Housing of a two-finger air gripper, 6,000 a year. Stations run from the rear face; offsets are from the cylinder axis.

- 25 mm piston, working between 10.5 and 51.8. Behind it: a 25.8 mm cap and a DIN 472 26 x 1.2 ring at 1.5.
- 10 mm rod in a 10 x 16 x 8 press bush, with a 10 x 14 x 2.8 seal.
- Crosshead 11.8 thick. Its 11.8 mm needles, offset 12.5, travel from 75.6 to 96.4.
- Fingers 12 wide, roots of 17 radius, on 6 mm shafts at 86, offset 22.5. Each shaft carries 550 N and is locked by M4 screws.
- End plate at 104: two M4 screws, offset 10 across the thickness.
- Host: 26 mm spigot; rear M6 pair on a 46 x 18 diagonal; 4 mm dowel, offset 23; broad-face M6 bolts at 30 and threads at 60, 42 apart; side M6 pair at 50, 16 apart.
- Two M5 ports on the other side; round 4 mm switches.
- 0.6 MPa; section within 65 x 35.

The switches need grooves along the whole length, and an extruded 6063-T6 section gives them without milling. The section is 58 x 30 mm with four keyhole grooves.

Cap seat, cylinder, bush seat and seal seat share one axis and are all open to the rear. Where it holds pressure, the cap seat's wall is 1.6 mm at its thinnest, under the label channel: 0.6 x 13 / 1.6 = 5 MPa.

The nose slot is 12.1 mm wide and guides both fingers and crosshead. The needles are as long as the crosshead is thick, so two round ways 0.5 mm deep in each flank keep their ends clear. Behind the slot, a pocket back to station 67.5 leaves 1.5 mm behind the finger roots.

The body is hard anodised for wear. The coat closes a hole by 0.025 mm, so cylinder and spigot recess are cut 0.05 mm over nominal. The bush seat and the shaft holes are drawn without that room: coated, they would close to 15.975 and 5.975 mm, too tight for the press bush and the 6 mm shafts. They are therefore plugged while the body is coated, and stay at 16 H7 and 6 H7; nothing slides in them. The rear airway enters the cap seat, behind a 30-degree cone, so the piston seal is never squeezed past its edge.

CAD program (FreeCAD, mm):

```python
"""Body."""

from math import atan2, cos, pi, radians, sin, sqrt, tan

import FreeCAD as App
import Part
from FreeCAD import Vector

PITCH = {4: 0.7, 5: 0.8, 6: 1.0}
LEAD_IN = 0.3
DRILL_POINT = 140
BODY_LENGTH, BODY_WIDTH, BODY_THICK = 104, 58, 30
BODY_EDGE_R = 0.6
GROOVE_Y, GROOVE_Z = 12, 12  # keyhole grooves for round 4 mm cylinder switches
GROOVE_D, GROOVE_MOUTH, GROOVE_LIP_R = 4.3, 3.2, 0.4
CHANNEL_WIDTH, CHANNEL_DEPTH = 16, 0.4
ANODISE = 0.025
BORE_ROOM, LOCATOR_ROOM = ANODISE + 0.025, ANODISE + 0.015
MOUNT_THREAD = 6
MOUNT_Y = 21
BOLT_HOLE_D, BOLT_HOLE_STATION = 6.6, 30  # ISO 273 clearance for M6
FACE_THREAD_STATION, FACE_THREAD_DEPTH = 60, 12
REAR_THREAD_Y, REAR_THREAD_Z, REAR_THREAD_DEPTH = 23, 9, 12
SIDE_THREAD_STATION, SIDE_THREAD_Z, SIDE_THREAD_DEPTH = 50, 8, 10
LOCATOR_WIDTH, LOCATOR_LENGTH, LOCATOR_DEPTH = 4, 5, 4  # 4 H9, 4.015 as coated: takes a 4 mm ISO 2338 dowel
SPOT_Y, SPOT_Z, SPOT_D = 20, -2.5, 1.4
PORT_THREAD, PORT_THREAD_DEPTH = 5, 5.5
PORTS = {"open": (8, -8), "close": (50, 8)}  # station, Z
AIRWAY_D, AIRWAY_DEPTH = 2, 21.5
BORE_D = 25  # H9, honed to Ra 0.2 before it is coated
STROKE = 20.8
RECESS_D, RECESS_DEPTH = 26, 1.5  # centring recess, 26 H9, 26.025 as coated
RING_GROOVE_D, RING_GROOVE_WIDTH = 27.2 + BORE_ROOM, 1.3  # DIN 472 groove for a 26 bore
GASKET_MOUTH_D = 26.8 + BORE_ROOM  # a cone on the groove's unloaded flank leads the cap's gasket in
CAP_SEAT_STATION, SEAL_RAMP = 9.8, 30  # the rear airway opens into the cap's seat, behind the cone that leads the piston seal in
PISTON_HOME = 10.5  # station of the piston's rear face, fully closed
PISTON_LENGTH = 19
BUMPER_THICK = 2.5
BUMPER_SUNK = 1
BORE_END = PISTON_HOME + PISTON_LENGTH + BUMPER_THICK - BUMPER_SUNK + STROKE
ROD_BUSH_D = 16  # seat H7, plugged while the body is coated
ROD_BUSH_LENGTH = 8
ROD_SEAL_D = 14
SEAL_SEAT_DEPTH, SEAL_MOUTH_D = 3.6, 14.7
BUSH_END = BORE_END + ROD_BUSH_LENGTH
SEAL_FLOOR = BUSH_END + SEAL_SEAT_DEPTH
ROD_WAY_D = 10.6
PIVOT_STATION, PIVOT_Y = 86, 22.5
SHAFT_D = 6  # holes H7, plugged while the body is coated
SLOT_WIDTH, SLOT_END = 12.1, 79.5
POCKET_END, POCKET_LENGTH, POCKET_R = 67.5, 50, 5.5  # room for the joint and the finger roots
NEEDLE_WAY_DEPTH = 0.5  # a round relief in each flank, behind the end plate, keeps the needles' ends clear
SET_THREAD = 4
SET_Z = 10.5
SET_SCREWS = [(1, -SET_Z), (-1, -SET_Z), (-1, SET_Z)]  # side, Z: one beside the ports, two on the plain side
SCREW_THREAD = 4
SCREW_Z = 10
SCREW_THREAD_DEPTH = 9
CAM_OFFSET = 10  # from a pivot to the line on which its roller runs
NEEDLE_Y = PIVOT_Y - CAM_OFFSET
SIDES = (1, -1)


def core_d(thread):
    return thread - PITCH[thread]


def core_depth(thread, depth):
    """A blind hole is drilled three pitches deeper than its thread."""
    return depth + 3 * PITCH[thread]


def point_length(diameter):
    return diameter / 2 / tan(radians(DRILL_POINT / 2))


def turned_hole(profile, position, normal):
    """A hole turned from points (radius, depth), sunk into the face with this normal."""
    points = [Vector(r, 0, -depth) for r, depth in profile]
    hole = Part.Face(Part.makePolygon(points + points[:1])).revolve(Vector(0, 0, 0), Vector(0, 0, 1), 360)
    hole.Placement = App.Placement(position, App.Rotation(Vector(0, 0, 1), normal))
    return hole


def chamfered_hole(diameter, depth, position, normal):
    r = diameter / 2
    return turned_hole([(0, 0), (r + LEAD_IN, 0), (r, LEAD_IN), (r, depth), (0, depth)], position, normal)


def tapped_hole(thread, depth, position, normal):
    """A blind thread with its lead-in, core hole and drill point."""
    r, core_r, core_end = thread / 2, core_d(thread) / 2, core_depth(thread, depth)
    return turned_hole(
        [(0, 0), (r + LEAD_IN, 0), (r, LEAD_IN), (r, depth), (core_r, depth), (core_r, core_end),
         (0, core_end + point_length(core_d(thread)))], position, normal)


def line(a, b):
    return Part.LineSegment(a, b).toShape()


def arc(a, b, c):
    return Part.Arc(a, b, c).toShape()


def section_quarter(side_y, side_z):
    """The section's edges in one quadrant, from the channel's middle to the narrow side's middle."""
    half_width, half_thick = BODY_WIDTH / 2, BODY_THICK / 2
    wall, r = GROOVE_MOUTH / 2, GROOVE_LIP_R
    # Each inner lip arc touches the mouth's wall and the round groove
    lip = wall + r
    reach = GROOVE_D / 2 + r
    rise = sqrt(reach**2 - lip**2)
    turn = atan2(rise, lip) / 2
    touch = GROOVE_D / 2 / reach
    diagonal = cos(pi / 4)

    def at(y, z):
        return Vector(0, side_y * y, side_z * z)

    def lip_edges(s):
        return [
            arc(at(GROOVE_Y + s * lip, half_thick),
                at(GROOVE_Y + s * (lip - r * diagonal), half_thick - r * (1 - diagonal)),
                at(GROOVE_Y + s * wall, half_thick - r)),
            line(at(GROOVE_Y + s * wall, half_thick - r), at(GROOVE_Y + s * wall, GROOVE_Z + rise)),
            arc(at(GROOVE_Y + s * wall, GROOVE_Z + rise),
                at(GROOVE_Y + s * (lip - r * cos(turn)), GROOVE_Z + rise - r * sin(turn)),
                at(GROOVE_Y + s * lip * touch, GROOVE_Z + rise * touch)),
        ]

    channel = [
        line(at(0, half_thick - CHANNEL_DEPTH), at(CHANNEL_WIDTH / 2 - CHANNEL_DEPTH, half_thick - CHANNEL_DEPTH)),
        line(at(CHANNEL_WIDTH / 2 - CHANNEL_DEPTH, half_thick - CHANNEL_DEPTH), at(CHANNEL_WIDTH / 2, half_thick)),
        line(at(CHANNEL_WIDTH / 2, half_thick), at(GROOVE_Y - lip, half_thick)),
    ]
    groove = arc(at(GROOVE_Y - lip * touch, GROOVE_Z + rise * touch),
                 at(GROOVE_Y, GROOVE_Z - GROOVE_D / 2),
                 at(GROOVE_Y + lip * touch, GROOVE_Z + rise * touch))
    corner = [
        line(at(GROOVE_Y + lip, half_thick), at(half_width - BODY_EDGE_R, half_thick)),
        arc(at(half_width - BODY_EDGE_R, half_thick),
            at(half_width - BODY_EDGE_R * (1 - diagonal), half_thick - BODY_EDGE_R * (1 - diagonal)),
            at(half_width, half_thick - BODY_EDGE_R)),
        line(at(half_width, half_thick - BODY_EDGE_R), at(half_width, 0)),
    ]
    return channel + lip_edges(-1) + [groove] + lip_edges(1)[::-1] + corner


def body_section():
    edges = (section_quarter(1, 1) + section_quarter(1, -1)[::-1]
             + section_quarter(-1, -1) + section_quarter(-1, 1)[::-1])
    return Part.Face(Part.Wire(edges))


top, face = BODY_WIDTH / 2, BODY_THICK / 2
recess, bore, seal_seat = ((size + BORE_ROOM) / 2 for size in (RECESS_D, BORE_D, ROD_SEAL_D))
ramp, groove_end = tan(radians(SEAL_RAMP)), RECESS_DEPTH + RING_GROOVE_WIDTH
body = body_section().extrude(Vector(BODY_LENGTH, 0, 0)).removeSplitter()

# Cap seat, cylinder, bush seat and rod seal seat share one axis
points = [Vector(x, r, 0) for x, r in [
    (0, 0), (POCKET_END, 0), (POCKET_END, ROD_WAY_D / 2), (SEAL_FLOOR, ROD_WAY_D / 2), (SEAL_FLOOR, seal_seat),
    (BUSH_END + (SEAL_MOUTH_D / 2 - seal_seat) / ramp, seal_seat), (BUSH_END, SEAL_MOUTH_D / 2),
    (BUSH_END, ROD_BUSH_D / 2), (BORE_END + LEAD_IN, ROD_BUSH_D / 2), (BORE_END, ROD_BUSH_D / 2 + LEAD_IN),
    (BORE_END, bore), (CAP_SEAT_STATION + (recess - bore) / ramp, bore),
    (CAP_SEAT_STATION, recess), (groove_end + (GASKET_MOUTH_D / 2 - recess) / ramp, recess),
    (groove_end, GASKET_MOUTH_D / 2), (groove_end, RING_GROOVE_D / 2), (RECESS_DEPTH, RING_GROOVE_D / 2),
    (RECESS_DEPTH, recess), (LEAD_IN, recess), (0, recess + LEAD_IN)]]
body = body.cut(Part.Face(Part.makePolygon(points + points[:1])).revolve(Vector(0, 0, 0), Vector(1, 0, 0), 360))

# Finger slot and the pocket behind it
flank = SLOT_WIDTH / 2
points = [Vector(x, -top, z) for x, z in [
    (SLOT_END, -flank), (BODY_LENGTH - LEAD_IN, -flank), (BODY_LENGTH, -flank - LEAD_IN),
    (BODY_LENGTH, flank + LEAD_IN), (BODY_LENGTH - LEAD_IN, flank), (SLOT_END, flank)]]
body = body.cut(Part.Face(Part.makePolygon(points + points[:1])).extrude(Vector(0, BODY_WIDTH, 0)))
pocket = Part.makeBox(SLOT_END - POCKET_END, POCKET_LENGTH, SLOT_WIDTH, Vector(POCKET_END, -POCKET_LENGTH / 2, -flank))
corners = [e for e in pocket.Edges if e.BoundBox.YLength < 1e-3 and e.BoundBox.ZLength < 1e-3]
body = body.cut(pocket.makeFillet(POCKET_R, corners))
# the needles' ways; the joint's head is guided beside them
way_z = flank + NEEDLE_WAY_DEPTH - POCKET_R
for y in (NEEDLE_Y, -NEEDLE_Y):
    for z in (way_z, -way_z):
        body = body.cut(Part.makeCylinder(POCKET_R, BODY_LENGTH - POCKET_END, Vector(POCKET_END, y, z), Vector(1, 0, 0)))
body = body.removeSplitter()
body = body.cut([tapped_hole(SCREW_THREAD, SCREW_THREAD_DEPTH, Vector(BODY_LENGTH, 0, s * SCREW_Z), Vector(1, 0, 0))
                 for s in SIDES])

# Broad faces: pivots, bolt holes and mounting threads
for side in SIDES:
    normal = Vector(0, 0, side)
    holes = []
    for s in SIDES:
        thread_at = Vector(FACE_THREAD_STATION, s * MOUNT_Y, side * face)
        holes += [
            chamfered_hole(SHAFT_D, face, Vector(PIVOT_STATION, s * PIVOT_Y, side * face), normal),
            chamfered_hole(BOLT_HOLE_D, face, Vector(BOLT_HOLE_STATION, s * MOUNT_Y, side * face), normal),
            chamfered_hole(MOUNT_THREAD, FACE_THREAD_DEPTH, thread_at, normal),
            Part.makeCylinder(core_d(MOUNT_THREAD) / 2, face, thread_at, Vector(0, 0, -side)),
        ]
    body = body.cut(holes)
body = body.removeSplitter()

# Narrow sides: ports, mounting threads and set screws
for x, z in PORTS.values():
    body = body.cut(tapped_hole(PORT_THREAD, PORT_THREAD_DEPTH, Vector(x, top, z), Vector(0, 1, 0)))
    body = body.cut(Part.makeCylinder(AIRWAY_D / 2, AIRWAY_DEPTH, Vector(x, top, z), Vector(0, -1, 0)))
body = body.cut([tapped_hole(MOUNT_THREAD, SIDE_THREAD_DEPTH, Vector(SIDE_THREAD_STATION, -top, s * SIDE_THREAD_Z), Vector(0, -1, 0))
                 for s in SIDES])
body = body.cut([chamfered_hole(SET_THREAD, top - PIVOT_Y, Vector(PIVOT_STATION, s * top, z), Vector(0, s, 0))
                 for s, z in SET_SCREWS])

# Rear face: mounting threads, locating slot and the spot beside it
body = body.cut([tapped_hole(MOUNT_THREAD, REAR_THREAD_DEPTH, Vector(0, s * REAR_THREAD_Y, s * REAR_THREAD_Z), Vector(-1, 0, 0))
                 for s in SIDES])
r = (LOCATOR_WIDTH + LOCATOR_ROOM) / 2
end = (LOCATOR_LENGTH + LOCATOR_ROOM) / 2
left, right = REAR_THREAD_Y - end + r, REAR_THREAD_Y + end - r
locator = Part.Wire([
    line(Vector(0, left, -r), Vector(0, right, -r)),
    arc(Vector(0, right, -r), Vector(0, right + r, 0), Vector(0, right, r)),
    line(Vector(0, right, r), Vector(0, left, r)),
    arc(Vector(0, left, r), Vector(0, left - r, 0), Vector(0, left, -r)),
])
body = body.cut(Part.Face(locator).extrude(Vector(LOCATOR_DEPTH, 0, 0)))
mouth = [e for e in body.Edges
         if abs(e.CenterOfMass.x) < 1e-3 and e.CenterOfMass.distanceToPoint(Vector(0, REAR_THREAD_Y, 0)) < end + 0.1]
body = body.makeChamfer(LEAD_IN, mouth)
body = body.cut(Part.makeCone(SPOT_D / 2, 0, SPOT_D / 2, Vector(0, SPOT_Y, SPOT_Z), Vector(1, 0, 0)))

result = body
Part.show(result)
```
